- Drives the first gear stage of a robot's turning axis, straight from a servo motor.
- Datum: the motor's mounting face, z = 0, z along the shaft.
- Motor shaft: 35 mm, ending at z = 65, with an M8 thread in its end. Its key, 10 mm wide, stands 3 mm proud from z = 10 to 42.
- Mating gear: 91 teeth, module 2.5, 20°, 22 mm wide from z = 105 to 127, at 140 mm centres; ratio 4.33.
- A lip seal 60 x 80 x 8 in the housing, at z = 11 to 19, must run on this part. Motor and pinion go in and out together, through the seal.
- Beyond the seal the housing's bore is 70 mm.
- 66 N m peak, both ways, 3,000 rpm, in grease.
- Yearly need: 120.

The pinion has to pass through its own seal, and that orders the diameters. With 21 teeth the tips measure 57.5 mm, under the 60 mm hub on which the lip runs. Behind the teeth the body narrows to 44 mm, less than their 46.25 mm root circle, so the hob runs out freely. A cone from 44 up to 60 then spreads the lip gently.

The teeth are 26 mm wide, 2 mm over the gear on each side, so small errors in height cost no contact. At 2.5 kN they see about 140 MPa at the root. I choose 16MnCr5, hobbed and case-hardened, with bore and seal track ground.

The key carries 66 / 0.0175 = 3.8 kN, about 57 MPa on the hub's side. Its keyway is slotted, as the bore is closed at its end, and a 43 mm relief inside, from z = 50 to 65, takes the chips and lets the tool run out.

A long M8 screw through the middle draws the pinion against the shaft's end. Its head sinks into the toothed end, so nothing stands out. Under the head lies a bonded sealing washer, 1 mm thick, or grease could get round the lip seal through the screw's hole and the keyway.

CAD program (CadQuery, mm):

```python
"""Pinion. z = 0 is the mounting face of the motor of J1, the robot's turning axis. The hub runs in the lip seal and is keyed to the shaft."""

import math
import cadquery as cq

LEAD_IN = 1  # chamfer at the mouth of each seat
PLAY = 0.04
J1_FACE = 500
SCREW_HOLE, SCREW_WAY = 9, 15  # M8: clearance hole, and the way for its head
SHAFT_D, SHAFT_LENGTH, SHAFT_THREAD = 35, 65, 8  # diameter, length, thread in its end
KEY_WIDTH, KEY_DEEP = 10, 3.3  # DIN 6885 A: width, depth in the hub
SEAL_BORE = 60  # DIN 3760 lip seal on the input gear's hub
SHAFT_SCREW = 70  # length of the screw that draws its gear on
MODULE = 2.5
PINION_TEETH = 21
BACKLASH = 0.12
GEAR_UNDER = 373
GEAR_W = 22
PINION_W, PINION_WAIST, PINION_TAPER, PINION_RELIEF, PINION_RELIEF_D = 26, 44, (64, 80), 50, 43
HUB_START = 6
PINION_END = J1_FACE - GEAR_UNDER + (PINION_W - GEAR_W) / 2
# From the motor's face to the seat of the screw in its shaft, which reaches two diameters in, less its washer.
SCREW_HEAD = SHAFT_LENGTH + SHAFT_SCREW - 2 * SHAFT_THREAD


def polar(radius, angle):
    return radius * math.cos(math.radians(angle)), radius * math.sin(math.radians(angle))


def turned(points):
    """A solid of revolution about the z axis, from its half section (radius, height)."""
    return cq.Workplane("XZ").polyline(points).close().revolve(360, (0, 0, 0), (0, 1, 0))


def teeth(plane, count):
    """The outline of an involute spur gear of 20 degrees; one tooth points along x."""
    pitch = MODULE * count / 2
    base, root, tip = pitch * math.cos(math.radians(20)), pitch - 1.25 * MODULE, pitch + MODULE

    def involute(r):
        return math.sqrt(max((r / base) ** 2 - 1, 0)) - math.acos(min(base / r, 1))

    def half(r):
        return math.degrees((math.pi * MODULE - 2 * BACKLASH) / 4 / pitch + involute(pitch) - involute(r))

    outline = plane.moveTo(*polar(root, -half(root)))
    for k in range(count):
        angle = 360 * k / count
        if k > 0:
            outline = outline.lineTo(*polar(root, angle - half(root)))
        outline = (
            outline.lineTo(*polar(base, angle - half(base)))
            .threePointArc(polar(pitch, angle - half(pitch)), polar(tip, angle - half(tip)))
            .lineTo(*polar(tip, angle + half(tip)))
            .threePointArc(polar(pitch, angle + half(pitch)), polar(base, angle + half(base)))
            .lineTo(*polar(root, angle + half(root)))
        )
    return outline.close()


hub = SEAL_BORE / 2
body = turned([
    (0, HUB_START),
    (hub - LEAD_IN, HUB_START),
    (hub, HUB_START + LEAD_IN),
    (hub, PINION_TAPER[0]),
    (PINION_WAIST / 2, PINION_TAPER[1]),
    (PINION_WAIST / 2, PINION_END - PINION_W),
    (0, PINION_END - PINION_W),
])
gear = teeth(cq.Workplane("XY", origin=(0, 0, PINION_END - PINION_W)), PINION_TEETH).extrude(PINION_W)

# the motor's shaft, the axial screw, and the way for its head
seat = (SHAFT_D + PLAY / 2) / 2
hub_bore = turned([
    (0, HUB_START),
    (seat + LEAD_IN, HUB_START),
    (seat, HUB_START + LEAD_IN),
    (seat, SHAFT_LENGTH),
    (SCREW_HOLE / 2, SHAFT_LENGTH),
    (SCREW_HOLE / 2, SCREW_HEAD),
    (SCREW_WAY / 2, SCREW_HEAD),
    (SCREW_WAY / 2, PINION_END + 1),
    (0, PINION_END + 1),
])

# room for the slotting tool's run-out and chips
relief = (
    cq.Workplane("XY", origin=(0, 0, PINION_RELIEF))
    .circle(PINION_RELIEF_D / 2)
    .extrude(SHAFT_LENGTH - PINION_RELIEF)
)

hub_keyway = cq.Workplane("XY", origin=(0, 0, HUB_START)).box(
    SHAFT_D / 2 + KEY_DEEP, KEY_WIDTH + PLAY, PINION_RELIEF + 1 - HUB_START, centered=(False, True, False)
)

result = body.union(gear).cut(hub_bore).cut(relief).cut(hub_keyway)
```
